Twelve lead-acid cells sit in a steel box with their live posts exposed. Cover them so that no finger or tool reaches them, while charging gas gets out: 300 cm² of opening to EN 62485-3.

Heights are from the box's rim; x is from its middle, to the right as seen from the front, and depth from its centre. The cells' tops are 6.6 up. The posts, 24 mm across, stand on them at x = ±50, ±149 and ±249, depth ±42 and ±126, and end 34.6 up. Two steel bars carry the cover, tops 38.1 up, 280 long in depth, with M5 threads at x = ±317, depth ±100. A chassis beam passes 51 up. The box's walls are at depth ±168, and the front one has a hand slot level with the posts. Two leads of 18 mm leave to the rear at x = 50 and 149, centred 18.6 up.

Acid mist and hydrogen. 24 a year.

It must insulate, resist acid and not feed a fire, so it is polypropylene of grade V0, 4 mm thick. At this number a mould does not pay. The blank is laser-cut and its two skirts are bent hot over a form, with a 4 mm inner radius.

The top is 660 x 301 mm and lies on the bars, 3.5 mm above the posts and 9 mm below the beam. The skirts hang to 9 mm above the rim. The front one shuts the posts off from the hand slot; the rear one has two notches 24 mm wide for the leads.

The gas leaves by 30 slots of 130 x 8 mm, 308 cm² in all. An 8 mm slot stops a finger. The slots stand in groups of three between the columns of posts, at least 13 mm to the side of any post, so a thin tool dropped straight through misses them. A tool held aslant does not: a 5 mm screwdriver leaned over by 25 degrees passes a slot and would touch a bare post. The lid alone keeps out fingers but not tools, so the battery box's designer is asked for an insulating cap on each of the 24 posts, down to the cell's top and 2 mm thick, which leaves 1.5 mm under the lid. Each cap is of soft PVC, with an 18 mm hole for the cable on its post, centred 12 mm above the cell's top, and a slit from there to its lower edge, which lets it over the cable and closes below. Tools are kept out only with all 24 caps on.

Four M5 screws hold the lid, and it must be free to grow under them. Polypropylene grows about 0.15 mm per metre and degree, so from 20 to 45 °C the lid grows 2.2 mm more than the steel between screws 634 mm apart in x, and 0.7 mm more between those 200 mm apart in depth. Round 5.5 mm holes would give 0.5 mm, and the lid would bow. So the two holes at the left end are slots of 6 x 11 mm, long in x, and the two at the right end, nearer the leads, are round and 6 mm wide. That gives 3.5 mm in x and 1 mm in depth. All four screws are only lightly tightened, so that the lid can slide, and thread locker keeps them from working loose.

The part in CadQuery (millimetres):

```python
"""Battery lid. Its skirts close the posts off from the hand slot and from behind; the slots lie between the columns of posts, and the two leads leave by notches.
y is the height over the floor, with the box's rim at y = 508.16; z points out through the box's front wall, whose inner face is z = 0, so the centre of the depth is at z = -168.5."""

import cadquery as cq

T5 = 4.76
T25 = 25.4
SIDES = (-1, 1)
BOX_LOW = 108
CELL, CELL_POST, CELL_GAP = (198, 83, 402), 50, 1
BOX_L = 4 * CELL[1] + 5 * CELL_GAP
RAIL_Z = 478
BOX_RIM, POST_LEAD_Z = RAIL_Z + T25 + T5, BOX_LOW + T5 + CELL[2] + 12
LID_BAR = (280, 12.7, 38.1)
LID_BAR_X = 317
LID_SCREW_PITCH = 200
LID_SCREW_HOLE, LID_SCREW_SLOT = 6, (11, 6)  # for M5: warm, the lid grows 2.2 more than the steel in x, and 0.7 in depth
LID_T, LID_HALF, LID_INSET, LID_LOW, LID_NOTCH = 4, 330, 18, 517, 24
LID_SLOT, LID_SLOT_PITCH, LID_SLOT_COUNT, LID_ROW_PITCH, LID_FIELDS = (130, 8), 20, 3, 140, (5, 2)
LID_TOP = BOX_RIM + LID_BAR[2] + LID_T


def grid_of(length, width):
    return [(i * length / 2, j * width / 2) for i in SIDES for j in SIDES]


def block(inset):
    """The lid's outline as a solid, drawn in by the inset at the top, front and back, with its bends rounded."""
    return (
        cq.Workplane("XY", origin=(0, LID_LOW, LID_INSET - BOX_L + inset))
        .box(
            2 * LID_HALF,
            LID_TOP - LID_LOW - inset,
            BOX_L - 2 * LID_INSET - 2 * inset,
            centered=(True, False, False),
        )
        .edges("|X and >Y")
        .fillet(2 * LID_T - inset)
    )


LID_FACE = cq.Plane(origin=(0, LID_TOP, -BOX_L / 2), xDir=(1, 0, 0), normal=(0, 1, 0))
LID_SCREWS = grid_of(2 * LID_BAR_X, LID_SCREW_PITCH)
LID_SLOTS = [
    (
        (i - (LID_FIELDS[0] - 1) / 2) * (CELL[0] + CELL_GAP) / 2 + (j - (LID_SLOT_COUNT - 1) / 2) * LID_SLOT_PITCH,
        (k - (LID_FIELDS[1] - 1) / 2) * LID_ROW_PITCH,
    )
    for i in range(LID_FIELDS[0])
    for j in range(LID_SLOT_COUNT)
    for k in range(LID_FIELDS[1])
]

openings = (
    cq.Workplane(LID_FACE)
    .pushPoints(LID_SLOTS)
    .slot2D(*LID_SLOT, angle=90)
    .extrude(-LID_T)
)
screw_holes = (
    cq.Workplane(LID_FACE)
    .pushPoints(LID_SCREWS[:2])  # the left end slides as the lid grows
    .slot2D(*LID_SCREW_SLOT)
    .pushPoints(LID_SCREWS[2:])
    .circle(LID_SCREW_HOLE / 2)
    .extrude(-LID_T)
)
notches = (
    cq.Workplane("XY", origin=(0, 0, LID_INSET - BOX_L))
    .pushPoints([(x, POST_LEAD_Z - LID_NOTCH / 2) for x in (CELL_POST, CELL[0] + CELL_GAP - CELL_POST)])
    .slot2D(2 * LID_NOTCH, LID_NOTCH, angle=90)
    .extrude(LID_T)
)

result = block(0).cut(block(LID_T)).cut(openings).cut(screw_holes).cut(notches)
```
